We need a pair of braces for the column that carries a patient couch. The column is a steel plate 764 mm wide and 40 mm thick, standing 495 mm above a 40 mm steel base plate. The couch hangs in front of it, with its load 1.2 m out, and bends the column forward with 12.5 kN m. At the top of the lift its guide carriages pull at 436 mm and push at 252 mm above the base.

The braces stand behind the column, 160 mm either side of its middle. Measured from the column's rear face, sliding doors pass at 215 mm; a sill lies 461 mm above the base. A steel ring between 80 and 210 mm will be slotted to clear you.

Any lean of the column moves the patient's head, so keep it under 0.5 mrad. Indoors, dry; 60 a year.

Stiffness decides this part, not strength. Alone, the column would lean 12.5e6 × 344 / (210,000 × 4.07e6) = 5 mrad, which is 6 mm at the load.

I use a plain upright plate of S235, 20 mm thick, 200 mm deep and 396 mm high, welded to base and column. Two of them acting with the column raise its second moment of area to about 122e6 mm⁴, and the lean falls to about 0.23 mrad, with the bare top of the column counted in. Stress at their rear edge is about 20 MPa.

The depth leaves 15 mm to the doors. The height ends 40 mm below the highest carriages, so only that short piece of column bends alone, and it stays 65 mm under the sill. A rectangle gives full depth right up to the top, where a triangle would have none.

The plate is laser cut, with a 10 mm radius on its free top corner, and painted after welding.

The part in build123d (millimetres):

```python
"""Column gusset. x runs rearward from a zero 50 behind the column's rear face (which is at x = -50), y up from the underside of the base plate (its top is at y = 40)."""

from build123d import *

BASE_T = 40
COLUMN_X = -90
COLUMN_T = 40
GUSSET_END = 150
GUSSET_TOP = 436
PLATE = 20


def outline(points):
    """A face through corners (x, y) or (x, y, radius)."""
    face = Face(Wire.make_polygon([p[:2] for p in points]))
    for x, y, radius in (p for p in points if len(p) > 2 and p[2]):
        face = face.fillet_2d(radius, [face.vertices().sort_by_distance((x, y, 0))[0]])
    return face if face.normal_at().Z > 0 else -face


back = COLUMN_X + COLUMN_T
with BuildPart() as gusset:
    with BuildSketch():
        add(outline([(back, BASE_T), (GUSSET_END, BASE_T), (GUSSET_END, GUSSET_TOP, 10), (back, GUSSET_TOP)]))
    extrude(amount=PLATE)

result = gusset.part
```
